Two gantries of about 50 kg each run across a placing machine at 2 m/s and 20 m/s², carried at either end by a bridge over the strip lanes; 120 bridges are needed a year. From the machine's middle and the iron base's deck (z = 0), the bridge carries at z = 395 mm a size 25 rail 1680 mm long at x = 526, an 80 mm magnet track at x = 600 that each of two coils pulls with 1,900 N, a scale at x = 656 and a cable chain at x = 702, fed from below; shock absorbers at x = 600, y = ±855, z = 445 take 75 J in 15 mm. The deck reaches y = ±880 and has 12 mm pins at x = 550, y = ±720, M16 threads at (560, ±420), (660, ±660) and (560, ±810), and 60 mm cable holes at (655, ±455) and (620, ±740); the lanes fill y = ±314 up to z = 302, the head comes out to x = 493, panels stand at x = 738, and cover posts stand on top at x = 718, y = ±855.

The rail has to stay straight while two gantries reverse on it. I cast the bridge in GJL-300, which damps well and grows with the iron base, relieve it, and mill all seats in one setting.

The arch is 690 mm wide and 330 mm high, and clears the lanes by 31 mm at the sides and 28 mm above. On either side of it, 25 mm flanges are joined by a 16 mm web near the rail and by 16 mm ribs. The pockets between them open outward, so the cores come out easily and the foot screws can be reached. Holes of 60 mm in the web take slings.

A 3 mm shoulder aligns the rail.

A shock absorber averages 75/0.015 = 5,000 N, 50 mm above the top. The lug that holds it is 60 mm wide and about 24.6 mm thick: 5,000 x 50/(60 x 24.6²/6) = 41 MPa at its root, which the iron bears.

One pin has a round hole and the other a slot 2 mm longer than itself, so small errors in their distance don't matter.

CAD program (CadQuery, mm):

```python
"""Bridge. Carries one Y rail against its shoulder, a magnet track and a scale over the lanes; the holes in its web take the slings.
Here z counts from the floor, so the deck is at z = 605."""

import math
import cadquery as cq

BOTH = (-1, 1)
PITCH = {4: 0.7, 5: 0.8, 6: 1, 8: 1.25}
CLEARANCE = {16: 17.5}


def about(half, middle=0):
    return (middle - half, middle + half)


def mid(span):
    return (span[0] + span[1]) / 2


def row(count, pitch, middle=0):
    return [middle + (k - (count - 1) / 2) * pitch for k in range(count)]


def grid(us, vs):
    return [(u, v) for u in us for v in vs]


BODY_X = 740
SHEET = 2
PICK_Y = -555
BASE_Y = 880
DECK = 605
CAST_R = 20
CAST_FILLET = 8
PAD = 5
DRAFT = 1
RISER_AT = (655, 455)
CORNER_WAY_AT = (620, 740)
WAY_D = 60
BRIDGE_WAYS = [(x, s * y) for x, y in (RISER_AT, CORNER_WAY_AT) for s in BOTH]
BRIDGE_X, BRIDGE_TOP, BRIDGE_WEB, BRIDGE_FLANGE = (505, BODY_X - SHEET), 1000, 16, 25  # bridges and saddles stand clear of a head that has run its shock absorber right in
ARCH_Y, ARCH_TOP = 345, 935
BRIDGE_POCKETS_Y = ((361, 604), (620, 864))
RAIL_W = 23
RAIL_PITCH, TRACK_PITCH = 120, 120  # drilled to order; the coil's pull lifts a track by less than 0.1 between its screws
TRACK_SECTIONS = 4  # a coil is bolted up over the bare seat, and rolled onto the sections already laid while the others go in
TRACK_PLATE = 4.5
TRACK_HOLES = 72
MOTOR_H = 40
Y_RAIL_X = 526
Y_RAIL_L = 1680
Y_MOTOR_X = 600
Y_TRACK_L = 408
Y_RAIL_HOLES = row(14, RAIL_PITCH)
Y_TRACKS = row(TRACK_SECTIONS, Y_TRACK_L)
Y_TRACK_HOLES = [y for track in Y_TRACKS for y in row(4, TRACK_PITCH, track)]
ABSORBER_THREAD = (20, 1.5)
Y_LUG_X, Y_LUG_Y, Y_LUG_H = about(30, Y_MOTOR_X), (855, BASE_Y), 75
Y_SHOULDER_X, SHOULDER_H, SLING_D = about(5, Y_RAIL_X + RAIL_W / 2 + 5), 3, 60
CHAIN_WAY_X, CHAIN_WAY_Y, CHAIN_WAY_R = (677, 727), (-470, -380), 12
BRIDGE_SCREW_D = 16
BRIDGE_SCREWS = [(x, s * y) for x, y in ((560, 420), (660, 660), (560, 810)) for s in BOTH]
BRIDGE_DOWEL_D = 12
BRIDGE_DOWELS = [(550, y) for y in about(720)]
NOZZLE_Y = 140
GANTRY_Y = PICK_Y - NOZZLE_Y
SADDLE_Z = (BRIDGE_TOP + MOTOR_H, BRIDGE_TOP + MOTOR_H + 20)
CHAIN_IN = (18, 37)
CHAIN_OUT = (23, 48)
CHAIN_LINK = 31
CHAIN_END = 30
CHAIN_FLOOR = (CHAIN_OUT[0] - CHAIN_IN[0]) / 2
Y_CHAIN_X = 702
Y_CHAIN_LINKS = (2, 18)
Y_CHAIN_Y = GANTRY_Y + (Y_CHAIN_LINKS[1] - Y_CHAIN_LINKS[0]) * CHAIN_LINK
TUBE = 40
FRAME_POST_Y = 855
FRAME_FOOT_T = 8
FRAME_X = BODY_X - SHEET - TUBE / 2
DOWEL_SLIP, DOWEL_PLAY, DOWEL_SLOT_R = 2, 0.05, 3.5  # the first pin of each pair stands in a slot, so much longer and wider than itself

# Screws in tapped holes: diameter, length, what they clamp, and their places on the face
Y_RAIL_SCREWS = (6, 25, 13, grid([Y_RAIL_X], Y_RAIL_HOLES))
Y_TRACK_SCREWS = (5, 12, TRACK_PLATE, grid(row(2, TRACK_HOLES, Y_MOTOR_X), Y_TRACK_HOLES))
Y_CHAIN_SCREWS = (4, 10, CHAIN_FLOOR, grid(about(14, Y_CHAIN_X), [Y_CHAIN_Y - CHAIN_END / 2]))
FRAME_SCREWS = (8, 25, FRAME_FOOT_T, [(x, s * y) for x, y in ((FRAME_X - 32, FRAME_POST_Y), (FRAME_X, FRAME_POST_Y - 32)) for s in BOTH])
CHEEK_SCREWS = (5, 10, SHEET, grid((-800, -440, 440, 800), [DECK + 13]))
SIDE_PANEL_SCREWS = (5, 10, SHEET, grid(about(370), [DECK + 13]))


def block(x, y, z):
    size = [b - a for a, b in (x, y, z)]
    return cq.Workplane("XY").box(*size, centered=False).translate((x[0], y[0], z[0]))


def level(z):
    return cq.Workplane("XY", origin=(0, 0, z))


def drill(part, face, places, d, depth):
    return part.copyWorkplane(face).pushPoints(places).hole(d, depth)


def tap(part, face, d, length, grip, places):
    """Tapped holes: the thread runs 1.5 pitches past the screw's tip, and the core hole 2 more."""
    pitch = PITCH[d]
    part = drill(part, face, places, d, length - grip + 1.5 * pitch)
    return drill(part, face, places, round(d - pitch, 1), length - grip + 3.5 * pitch)


# The casting's outside, drafted from a parting at mid width
lug = block(Y_LUG_X, Y_LUG_Y, (BRIDGE_TOP, BRIDGE_TOP + Y_LUG_H))
by = (BRIDGE_X[1] - mid(BRIDGE_X)) * math.tan(math.radians(DRAFT))
bridge = (
    level(DECK)
    .polyline([
        (BRIDGE_X[0], by - BASE_Y),
        (mid(BRIDGE_X), -BASE_Y),
        (BRIDGE_X[1], by - BASE_Y),
        (BRIDGE_X[1], BASE_Y - by),
        (mid(BRIDGE_X), BASE_Y),
        (BRIDGE_X[0], BASE_Y - by),
    ])
    .close()
    .extrude(BRIDGE_TOP + Y_LUG_H - DECK)
    .intersect(block(BRIDGE_X, about(BASE_Y), (DECK, BRIDGE_TOP)).union(lug).union(lug.mirror("XZ")))
    .union(block(Y_SHOULDER_X, about(Y_RAIL_L / 2), (BRIDGE_TOP, BRIDGE_TOP + SHOULDER_H)))
)

# The four pockets, with the sling holes in the web and the pads under the screws
for span in BRIDGE_POCKETS_Y:
    pocket = (
        block((BRIDGE_X[0] + BRIDGE_WEB, BRIDGE_X[1]), span, (DECK + BRIDGE_FLANGE, BRIDGE_TOP - BRIDGE_FLANGE))
        .edges("|X").fillet(CAST_R)
        .faces("<X").edges().fillet(CAST_FILLET)
    )
    bridge = bridge.cut(pocket).cut(pocket.mirror("XZ"))
slings = (
    cq.Workplane("YZ", origin=(BRIDGE_X[0], 0, 0))
    .pushPoints([(s * mid(span), ARCH_TOP - SLING_D / 2) for span in BRIDGE_POCKETS_Y for s in BOTH])
    .circle(SLING_D / 2)
    .extrude(BRIDGE_WEB)
)
pads = level(DECK + BRIDGE_FLANGE).pushPoints(BRIDGE_SCREWS).circle(36 / 2).extrude(PAD)
bridge = bridge.cut(slings).union(pads)

# The arch with the two coffers in its roof
arch = block(BRIDGE_X, about(ARCH_Y), (DECK, ARCH_TOP)).edges("|X and >Z").fillet(CAST_R)
coffer = (
    block((Y_SHOULDER_X[1], BRIDGE_X[1] - BRIDGE_WEB), (BRIDGE_WEB / 2, ARCH_Y - 25), (ARCH_TOP - CAST_R, BRIDGE_TOP - BRIDGE_FLANGE))
    .edges("|Z").fillet(CAST_R)
    .faces(">Z").edges().fillet(CAST_FILLET)
)
bridge = bridge.cut(arch).cut(coffer).cut(coffer.mirror("XZ"))

# Ways for cables and the chain
floor = level(DECK + BRIDGE_FLANGE)
bridge = drill(bridge, floor, BRIDGE_WAYS, WAY_D, BRIDGE_FLANGE)
bridge = bridge.cut(
    block(CHAIN_WAY_X, CHAIN_WAY_Y, (BRIDGE_TOP - BRIDGE_FLANGE, BRIDGE_TOP)).edges("|Z").fillet(CHAIN_WAY_R)
)

# The slot points at the second pin, and leaves their distance free to stray and to grow with warmth
slot_x, slot_y = BRIDGE_DOWELS[0]
bridge = bridge.cut(
    block(
        about((BRIDGE_DOWEL_D + DOWEL_PLAY) / 2, slot_x),
        about((BRIDGE_DOWEL_D + DOWEL_SLIP) / 2, slot_y),
        (DECK, DECK + BRIDGE_FLANGE),
    )
    .edges("|Z").fillet(DOWEL_SLOT_R)
)
bridge = drill(bridge, floor, BRIDGE_DOWELS[1:], BRIDGE_DOWEL_D, BRIDGE_FLANGE)

# Screw holes
bridge = drill(bridge, level(DECK + BRIDGE_FLANGE + PAD), BRIDGE_SCREWS, CLEARANCE[BRIDGE_SCREW_D], BRIDGE_FLANGE + PAD)
for screws in (Y_RAIL_SCREWS, Y_TRACK_SCREWS, Y_CHAIN_SCREWS, FRAME_SCREWS):
    bridge = tap(bridge, level(BRIDGE_TOP), *screws)
side = cq.Workplane("YZ", origin=(BRIDGE_X[1], 0, 0))
for screws in (SIDE_PANEL_SCREWS, CHEEK_SCREWS):
    bridge = tap(bridge, side, *screws)

# Shock absorbers, through both lugs
absorbers = (
    cq.Workplane("XZ", origin=(Y_MOTOR_X, 0, mid(SADDLE_Z)))
    .circle(ABSORBER_THREAD[0] / 2)
    .extrude(BASE_Y, both=True)
)
result = bridge.cut(absorbers)
```
